- Slow shaft of a gear motor: 1,220 Nm at 55 rpm, both directions, without pause.
- Stations in mm from its outer end:
  - 0 to 100: customer's hub, bore 50, key 14 x 9 x 90; M16 end hole
  - 116 to 128: lip seal for a 60 shaft, slid on from the outer end
  - 144 to 165: taper bearing cone, bore 55
  - 165 to 191: loose spacer, bore 55.1
  - 191 to 254: gear wheel, bore 52, keyway 16 wide
  - 254 to 277: taper bearing cone, bore 40, against the wheel's hub
- The shaft is pushed in from the output side, through the wheel and the rear cone, which already wait in the housing.
- A chain pulls sideways with 10 kN at station 50.
- Oil and grease inside, dust and water outside.
- 3,000 a year.

The front cone and everything behind it go on from the inner end, so the diameters fall that way from a 65 mm collar: 55, 52, 40. The collar is the front cone's shoulder.

The weakest section is at the wheel's keyseat, 6 mm deep in the 52 mm seat. Counted as a plain 46 mm bar with the chain's full lever of 145 mm, bending is 152 MPa; torsion is 64 MPa. Together that is about 190 MPa, easy for tempered 42CrMo4, which is turned from bar and needs no hardening throughout. Only the seal's track is hardened, against wear.

The wheel's key alone would bear about 290 MPa, so its seat is also 0.05 mm oversize. The last 13.5 mm of that seat is 0.03 mm undersize: the key finds its keyway before the press fit bites.

A 20 degree ramp leads the seal's lip onto its 60 mm track. Undercuts 2 mm wide let the grinding wheel run out at the shoulders.

The model, in build123d:

```python
"""Output shaft, its outer end at z = 0. The stations in the program (names in _Y, steps, the wheel's hub and rim) are the brief's less 118."""

import math
from collections import namedtuple
from build123d import *

STAGE_3 = (2.5, 16, 65, 0.35)
HELIX, PRESSURE_ANGLE = 15, 20
THINNING = 0.05
PRESS = 0.05
SEAT = 0.012
PILOT = 0.03
LIP_RAMP = 20
TAPERS = {"30211": (55, 100, 22.75, 21, 18), "30308": (40, 90, 25.25, 23, 20), "32207": (35, 72, 24.25, 23, 19), "30205": (25, 52, 16.25, 15, 13)}
OUTPUT_SEAL = (60, 110, 12)
OUTPUT_KEY = (14, 9, 90, 5.5, 3.8)
WHEEL_KEY = (16, 10, 56, 6, 4.3)
THREADS = {5: (0.8, 5.5, 8), 6: (1, 6.6, 10), 8: (1.25, 9, 13), 12: (1.75, 13.5, 18), 16: (2, 17.5, 24)}
SHAFT_END_Y = -118
SHOULDER_Y = -18
OUTPUT_CONE_Y = (47, 136)
Wheel = namedtuple("Wheel", "stage hand bore key hub_d hub rim web")
OUTPUT_WHEEL = Wheel(STAGE_3, -1, 52, WHEEL_KEY, 80, (73, OUTPUT_CONE_Y[1]), (85, 135), 16)


def polar(radius, angle):
    return radius * math.cos(math.radians(angle)), radius * math.sin(math.radians(angle))


def pitch_r(module, teeth):
    return module * teeth / 2 / math.cos(math.radians(HELIX))


def tip_d(module, teeth, shift):
    return 2 * (pitch_r(module, teeth) + module * (1 + shift))


def root_d(module, teeth, shift):
    return tip_d(module, teeth, shift) - 4.5 * module


def cone_end(name, y, way=1):
    return y + way * TAPERS[name][3]


def wheel_key(wheel):
    return wheel.key, wheel.bore, sum(wheel.hub) / 2


def wheel_seat(wheel, end):
    """The press seat, and behind it a pilot on which the key enters its keyway 3 before the fit bites."""
    key, d, middle = wheel_key(wheel)
    return [(d + PRESS, middle + (key[2] - key[0]) / 2 - 3), (d - PILOT, end)]


OUTPUT_STEPS = (SHAFT_END_Y, [(50, SHOULDER_Y), (OUTPUT_SEAL[0], 12), (65, cone_end("30211", OUTPUT_CONE_Y[0], -1)), (55 + SEAT, OUTPUT_WHEEL.hub[0] - 1),
                              *wheel_seat(OUTPUT_WHEEL, OUTPUT_CONE_Y[1] - 1), (40 + SEAT, cone_end("30308", OUTPUT_CONE_Y[1]))])
END_HOLE, END_SINK = (16, 36, 45), 19.6  # DIN 332 M16: thread, its depth, drilled depth; countersink
OUTPUT_KEY_Y = (SHAFT_END_Y + SHOULDER_Y) / 2
LOW = (Align.CENTER, Align.CENTER, Align.MIN)


def turned(profile, rounds=()):
    """A body of revolution about z through (r, z) points; rounds are (index, radius)."""
    with BuildPart() as body:
        with BuildSketch(Plane.XZ) as section:
            Polygon(*profile, align=None)
            for index, radius in rounds:
                fillet(section.vertices().sort_by_distance(profile[index])[0], radius)
        revolve(axis=Axis.Z)
    return body.part


def ring(bore, outside, width):
    return turned([(bore / 2, 0), (outside / 2, 0), (outside / 2, width), (bore / 2, width)])


def tapped(d, thread, depth):
    """A blind tapped hole down from z = 0, with the drill's point."""
    core = (d - THREADS[d][0]) / 2
    return turned([(0, 0), (d / 2, 0), (d / 2, -thread), (core, -thread), (core, -depth), (0, -depth - 0.36 * core)])


def twist(module, teeth, hand, length):
    return hand * math.degrees(length * math.tan(math.radians(HELIX)) / pitch_r(module, teeth))


def toothed(module, teeth, shift, hand, width):
    """A helical involute gear from z = 0, where a tooth stands on the x axis."""
    pressure = math.tan(math.radians(PRESSURE_ANGLE))
    alpha = math.atan(pressure / math.cos(math.radians(HELIX)))
    base, root, tip = pitch_r(module, teeth) * math.cos(alpha), root_d(module, teeth, shift) / 2, tip_d(module, teeth, shift) / 2
    at_base = (math.pi / 2 + 2 * shift * pressure - THINNING) / teeth + math.tan(alpha) - alpha
    radii = [root + (tip - root) * k / 6 for k in range(7)]
    flank = [(r, math.degrees(at_base - math.tan(a) + a)) for r in radii for a in [math.acos(min(base / r, 1))]]
    with BuildLine() as tooth:
        rising, falling = Spline(*[polar(r, -half) for r, half in flank]), Spline(*[polar(r, half) for r, half in flank[::-1]])
        ThreePointArc(rising @ 1, (tip, 0), falling @ 0)
        Line(falling @ 1, polar(root, 360 / teeth - flank[0][1]))
    section = Face(Wire([edge.rotate(Axis.Z, 360 * k / teeth) for k in range(teeth) for edge in tooth.edges()]))
    return Solid.extrude_linear_with_rotation(section, (0, 0, 0), (0, 0, width), twist(module, teeth, hand, width))


def shaft_profile(shaft, pinion=None, sealed=()):
    """Outline (r, z) of a stepped shaft, chamfered wherever a part is pushed on; a pinion keeps its corners, a seal's track has a ramp."""
    start, steps = shaft
    sizes, profile, z = [0, *[d for d, _ in steps], 0], [], 0
    for k, (d, y) in enumerate(steps):
        most, run = (2, 1 / math.tan(math.radians(LIP_RAMP))) if k in sealed else (k != pinion, 1)
        front, back = [min(max(round(d - sizes[n]), 0) / 5, most) for n in (k, k + 2)]
        profile += [(d / 2 - front, z), (d / 2, z + run * front), (d / 2, y - start - run * back), (d / 2 - back, y - start)]
        z = y - start
    return list(dict.fromkeys([(0, 0), *profile, (0, z)]))


def reliefs(shaft, seats):
    """Undercuts (diameter, from, to) at the shoulders of ground seats; a seat is its step, and the side of its shoulder."""
    start, steps = shaft
    ends = [start, *[y for _, y in steps]]
    return [(round(steps[k][0]) - 0.6, z - 2 * (side > 0), z + 2 * (side < 0)) for k, side in seats for z in [ends[k + (side > 0)] - start]]


OUTPUT_GROOVES = reliefs(OUTPUT_STEPS, [(0, 1), (3, -1), (4, -1), (6, -1)])
OUTPUT_KEYS = [(OUTPUT_KEY, 50, OUTPUT_KEY_Y), wheel_key(OUTPUT_WHEEL)]  # key, shaft diameter, station
OUTPUT_TRACKS = [1]


def keyseat(key, d, z):
    """The floor of a keyseat on a shaft's +x side."""
    return Plane((d / 2 - key[3], 0, z), (0, 0, 1), (1, 0, 0))


def stepped_shaft(shaft, grooves, keys, teeth=(None, None, 0), sealed=()):
    (start, steps), (pinion, stage, hand) = shaft, teeth
    with BuildPart() as part:
        add(turned(shaft_profile(shaft, pinion, sealed)))
        for d, front, back in grooves:
            add(Pos(0, 0, front) * ring(d, d + 8, back - front), mode=Mode.SUBTRACT)
        for key, d, y in keys:
            with BuildSketch(keyseat(key, d, y - start)):
                SlotOverall(key[2], key[0])
            extrude(amount=key[1], mode=Mode.SUBTRACT)
        if stage:
            front = steps[pinion - 1][1] if pinion else start
            with Locations((0, 0, front - start)):
                add(ring(root_d(*stage[:2], stage[3]) - 1, 60, steps[pinion][1] - front), mode=Mode.SUBTRACT)
                add(toothed(*stage[:2], stage[3], hand, steps[pinion][1] - front))
    return part.part


with BuildPart() as shaft:
    add(stepped_shaft(OUTPUT_STEPS, OUTPUT_GROOVES, OUTPUT_KEYS, sealed=OUTPUT_TRACKS))
    add(tapped(*END_HOLE), rotation=(180, 0, 0), mode=Mode.SUBTRACT)
    Cone(END_SINK / 2, END_SINK / 2 - 3, 3, align=LOW, mode=Mode.SUBTRACT)

result = shaft.part
```
